- Hinges a fold-down track flap at the rear of a soldering machine. Let down, the flap carries one wheel of the solder pot's carriage out of the cabinet.
- Datum: the hinge axis, 25 mm above the floor; distances run rearward.
- Flap: a steel channel 64 mm wide. Two 10 mm shoulder pins, 6 mm long under the head, screw into its sides from outside. Let down, its underside is 5 mm above the floor.
- Folded up, the flap stands on its heel, which touches the floor 10 mm before the axis.
- A fixed track, up to 45 mm wide, ends 1 mm before the axis.
- One flap has a sensor block 34 mm beside the centreline, from 47 to 73, which looks at the flap's side.
- The floor is 1.5 mm sheet, ending at 80, with two 14 mm holes 20 behind the axis, 10 to each side of the centreline. A 50 mm tube runs under the centreline to 68, then a cross rail.
- Load: 1.6 kN on the flap, up to 290 behind the axis.
- Drops of solder fall here.
- 240 a year.

The wheel stands far outside the hinge, so the flap works as a lever: it presses down at the rear of its support and pulls the pins up. The further back the support reaches, the smaller that pull.

I fold a channel from 5 mm S420MC, 75 mm wide outside, which gives the flap 0.5 mm on each side. Its 5 mm web is the support. A tongue carries the web on to 78 mm, above the cross rail. The pins then pull with 1.6 x (290 - 78) / 78 = 4.3 kN. Without the tongue, with the support ending at 42, it would be 9.4 kN.

Above each 10.2 mm pin hole 6.9 mm of wall remain: 2,150 N / (2 x 6.9 x 5) = 31 MPa. The holes are drilled in line after folding.

The walls end at 42 and the tongue is 44 mm wide, which leaves the sensor its place. Before the axis the web is cut away, so the heel reaches the floor.

Two 14 mm holes take plug welds through the floor sheet into the tube, as the thin sheet alone should not hold the pull. The welds must be ground flush, as the flap lies on them: a bead left proud at 20 would bear the flap in place of the tongue's end, and the pull could reach 1.6 x (290 - 20) / 20 = 21.6 kN.

The web needs this steel. The pins pull at its front edge, so it bends on a slant past each plug weld, from 9.5 mm beside the centreline at the axis to 26.4 mm where the walls end. This line is 45.3 mm long and passes 23.7 mm from the wall's middle under the pin: 2,150 x 23.7 / (45.3 x 5² / 6) = 270 MPa on average, and more beside the weld. S235 yields at 235 MPa, 35 MPa too low. S420MC yields at 420 MPa and still folds to the 5 mm inner radius. Spots beside the weld may still yield, but the web as a whole gives way only at about 1.5 x 420 / 270 = 2.3 times the load.

The part in FreeCAD (millimetres):

```python
"""Flap clevis. The flap bears on its tongue. Two plug welds go through the floor into the tube under the centreline."""

import FreeCAD as App
import Part
from FreeCAD import Vector

FLAP = (64, 325, 32)
FLAP_T = 5
FLAP_AXIS_H = 25
RIGHT = Vector(1, 0, 0)
BOTH = (-1, 1)


def block(x0, x1, y0, y1, z0, z1):
    return Part.makeBox(x1 - x0, y1 - y0, z1 - z0, Vector(x0, y0, z0))


def trough(width, floor, top, y0, y1, r):
    """A block along y with its two lower edges rounded."""
    body = block(-width / 2, width / 2, y0, y1, floor, top)
    lower = [
        e for e in body.Edges
        if abs(e.CenterOfMass.z - floor) < 0.01 and abs(abs(e.CenterOfMass.x) - width / 2) < 0.01
    ]
    return body.makeFillet(r, lower)


def channel(width, floor, top, y0, y1):
    """A folded channel along y, open upward. The inner radius is the sheet's thickness."""
    outside = trough(width, floor, top, y0, y1, 2 * FLAP_T)
    inside = trough(width - 2 * FLAP_T, floor + FLAP_T, top, y0, y1, FLAP_T)
    return outside.cut(inside)


CLEVIS_W, CLEVIS_LENGTH, FLAP_PIN_HOLE, PLUG_D = FLAP[0] + 2 * FLAP_T + 1, 78, 10.2, 14
PLUG_WELDS = [(i * 10, 20) for i in BOTH]

floor, web = -FLAP_AXIS_H, 2 * FLAP_T + 1 - FLAP_AXIS_H

# Steel S420MC: in S235 the web would yield past the plug welds
clevis = channel(CLEVIS_W, floor, floor + FLAP_T + FLAP[2], -16, 42)
clevis = clevis.cut(block(-CLEVIS_W / 2, CLEVIS_W / 2, -16, 0, floor, web))
clevis = clevis.fuse(block(-22, 22, 42, CLEVIS_LENGTH, floor, floor + FLAP_T)).removeSplitter()
clevis = clevis.cut(Part.makeCylinder(FLAP_PIN_HOLE / 2, CLEVIS_W, Vector(-CLEVIS_W / 2, 0, 0), RIGHT))
for x, y in PLUG_WELDS:
    clevis = clevis.cut(Part.makeCylinder(PLUG_D / 2, FLAP_T, Vector(x, y, floor)))

result = clevis
Part.show(result)
```
